The chest and back panels of a heavy black coverall end in one level edge at the shoulders. The part wanted closes the top on one side, from the neck to the armhole.

- Seen from above, that edge is a slightly squared oval (exponent 2.4), 160 mm from its centre to each side and 64 to front and back.
- The part meets the edge from 34 mm beside the centre front, round the side, to 34 mm beside the centre back.
- Between the two sides a neck opening at least 120 mm wide must remain.
- A zip in the front runs up to that edge, 57 mm to the wearer's right of the centre. It must open there to let the head through.
- It lies under a hard collar and carries only the pull of the cloth.
- It is worn against moving shoulders and washed by hand.
- Ten a year, for left and right together.

This is a flat patch of the same heavy fabric as the panels that it joins, drawn 2 mm thick. A laser cuts it from the roll, with no forming.

The outer edge follows the given oval, drawn as eight arcs through points on it, so it matches the panels' edge along the whole seam. Its ends lie 34 mm from the centre line, 127 mm apart from front to back.

The neckline joins them as one arc of 75 mm radius that curves toward the shoulder. At its deepest it stands about 69 mm from the centre, so two panels leave an opening about 137 mm wide. About 91 mm of cloth remains between neck and armhole.

The outline is the sewing line; the seam allowance comes outside it. Front and back are symmetric, so one pattern serves both shoulders.

Sewn along its whole edge, the right panel would fail at the zip: its front end reaches 23 mm past it and would hold it shut at the neck. The neck opening is only about 437 mm round, and a head about 570. So on the right those 23 mm are hemmed instead of sewn to the front panel, and with the zip open the neck opens too. The two edges only meet there, and the panel's end tapers to a point, which leaves no lap for a press stud. A rustproof hook and eye therefore closes them edge to edge. The eye is sewn under the hem 10 mm from the point, where the panel is only 7 mm deep; the hook is longer, and sits inside the front panel. That panel's designer is asked for the hook, and for a neck hem that runs on over the same 23 mm to the zip. The hem is turned from the seam allowance, so the outline is the same for both shoulders. The model shows neither hem nor eye.

The model, in CadQuery:

```python
"""Shoulder panel. Closes the coverall between front and back, from the neck to the armhole."""

import math
import cadquery as cq

CLOTH = 2
NECK_Z = 1516
NECKLINE, NECKLINE_R = 12, 75  # where the neck opening leaves the chest panels, as an angle
WAIST = [(1004, 0, -32, 164, 119, 2.9), (1100, 0, -16, 161, 134, 2.6), (1180, 0, -15, 160, 134, 2.6)]
CHEST = WAIST + [(1260, 0, -12, 158, 129, 2.6), (1330, 0, -9, 162, 125, 2.6), (1380, 0, -7, 178, 121, 2.6), (1430, 0, -5, 194, 111, 2.5), (1470, 0, -5, 199, 94, 2.4),
                 (1500, 0, -4, 188, 77, 2.4), (1516, 0, -4, 160, 64, 2.4), (1530, 0, -4, 120, 52, 2.4)]


def polar(radius, angle):
    return radius * math.cos(math.radians(angle)), radius * math.sin(math.radians(angle))


def blend(rows, t):
    """A table's row at t of its first column, on curves that never overshoot."""
    t = min(max(t, rows[0][0]), rows[-1][0])
    k = min(sum(r[0] <= t for r in rows), len(rows) - 1) - 1
    rates = [[(v - u) / (rows[i + 1][0] - rows[i][0]) for u, v in zip(rows[i], rows[i + 1])] for i in (max(k - 1, 0), k, min(k + 1, len(rows) - 2))]
    first, second = ([2 * p * q / (p + q) if p * q > 0 else 0 for p, q in zip(a, b)] for a, b in zip(rates, rates[1:]))
    h = rows[k + 1][0] - rows[k][0]
    s = (t - rows[k][0]) / h
    return [(1 + 2 * s) * (1 - s) ** 2 * a + s * (1 - s) ** 2 * h * p + s * s * (3 - 2 * s) * b + s * s * (s - 1) * h * q for a, b, p, q in zip(rows[k], rows[k + 1], first, second)][1:]


def spaced(a, b, count):
    return [a + (b - a) * k / count for k in range(count + 1)]


def oval(a, b, fullness, angle):
    """A point of a section, at an angle from the front toward +x. Fullness 2 is an ellipse, 6 nearly square."""
    c, s = polar(1, angle)
    r = (abs(s) ** fullness + abs(c) ** fullness) ** (-1 / fullness)
    return a * r * s, -b * r * c


# The sewing line. On the right its front end is hemmed from the zip to the point, and closed with a hook and eye
_, _, wide, deep, fullness = blend(CHEST, NECK_Z)
points = [oval(wide, deep, fullness, a) for a in spaced(NECKLINE, 180 - NECKLINE, 16)]
outline = cq.Workplane("XY").moveTo(*points[0])
for k in range(0, 16, 2):
    outline = outline.threePointArc(points[k + 1], points[k + 2])
cloth = outline.radiusArc(points[0], NECKLINE_R).close().extrude(CLOTH)

result = cloth
```
